- Needed: 4,800 a year, for a bone fixator worn for weeks.
- The part holds a strut's fork to a ring and lets the fork swivel freely once it is tight.
- Ring: 8 mm thick plus 10 µm anodising, with a reamed 7 mm hole.
- Fork, measured from the ring's face: a flat seat with an M6 × 1 thread, 6.8 mm deep. Beyond that depth a moving joint passes.
- The strut pulls on the fork with 355 N, 13 mm from the seat and 59° off the axis. That gives 4.0 N m of tilt.
- Tightening is by a 10 mm spanner, to 6 N m. It must not work loose under daily movement.
- Sweat and disinfectant wipes.

A fork that swivels under a tight bolt needs a shoulder longer than the ring is thick. Mine is 8.1 mm, which leaves about 0.09 mm of float, and 6.96 mm in diameter for the 7 mm hole.

Tightening clamps the shoulder on the fork with about 4.6 kN, which keeps the seat shut against 4.0 N m. The root of the relief, 4.7 mm in diameter, then carries 4,600 / 17.3 = 265 MPa, and the narrow seat 470 MPa. That calls for 17-4PH, aged to H1025.

I turn it from 10 mm hexagon bar, so the spanner faces come with the stock, and grind the shoulder after ageing. The shank below the shoulder is 6.7 mm long and stops 0.1 mm short of the moving joint. The relief has 0.5 mm radii to spread the stress. A 2 mm pocket in the thread, 4.2 mm below the shoulder, takes a nylon pellet against loosening. The head is 3.5 mm high with a rounded crown.

CAD program (OpenSCAD, mm):

```openscad
// Shoulder bolt. The head bears at z = 0 and the shank points to -z.

$fn = 96;
eps = 0.01;

fork_d = 12;
hex_af = 10;  // 10 mm spanner
bolt_head_h = 3.5;
bolt_crown = 1.5;
shoulder_d = 6.96;
shoulder_l = 8.1;  // longer than the anodised ring is thick, so the fork swivels
bolt_m = 6;
bolt_thread_l = 6.7;
bolt_relief_d = 4.7;
bolt_relief_w = 1.5;
bolt_relief_r = 0.5;
pellet_hole = 2;
pellet_floor = 0.8;  // from the bolt's axis
pellet_at = 4.2;     // from its shoulder

corner = hex_af / sqrt(3);
end = -shoulder_l - bolt_thread_l;
r = bolt_m / 2;
relief = -shoulder_l - bolt_relief_w;
tip = r - bolt_relief_d / 2;
crown_r = (pow(fork_d / 2, 2) + pow(bolt_crown, 2)) / (2 * bolt_crown);
crown_angle = asin(fork_d / 2 / crown_r);

function arc(x, y, radius, from, to, steps = 24) =
    [for (i = [0:steps])
        let (a = from + (to - from) * i / steps)
        [x + radius * cos(a), y + radius * sin(a)]];

module profile() {
    fillet_x = r - tip + bolt_relief_r;
    polygon(concat(
        [[fork_d / 2, 0], [shoulder_d / 2, 0], [shoulder_d / 2, -shoulder_l]],
        arc(fillet_x, -shoulder_l - bolt_relief_r, bolt_relief_r, 90, 180),
        arc(fillet_x, relief + bolt_relief_r, bolt_relief_r, 180, 270),
        [[r, relief], [r, end + tip], [r - tip, end], [0, end], [0, bolt_head_h]],
        // domed crown, from beside the axis to the rim
        [for (i = [1:24])
            let (a = crown_angle * i / 24)
            [crown_r * sin(a), bolt_head_h - crown_r * (1 - cos(a))]]
    ));
}

difference() {
    intersection() {
        rotate_extrude() profile();
        cylinder(r = corner, h = 2 * (eps - end), center = true, $fn = 6);
    }
    // pellet pocket
    translate([pellet_floor, 0, -shoulder_l - pellet_at])
        rotate([0, 90, 0])
            cylinder(d = pellet_hole, h = r);
}
```
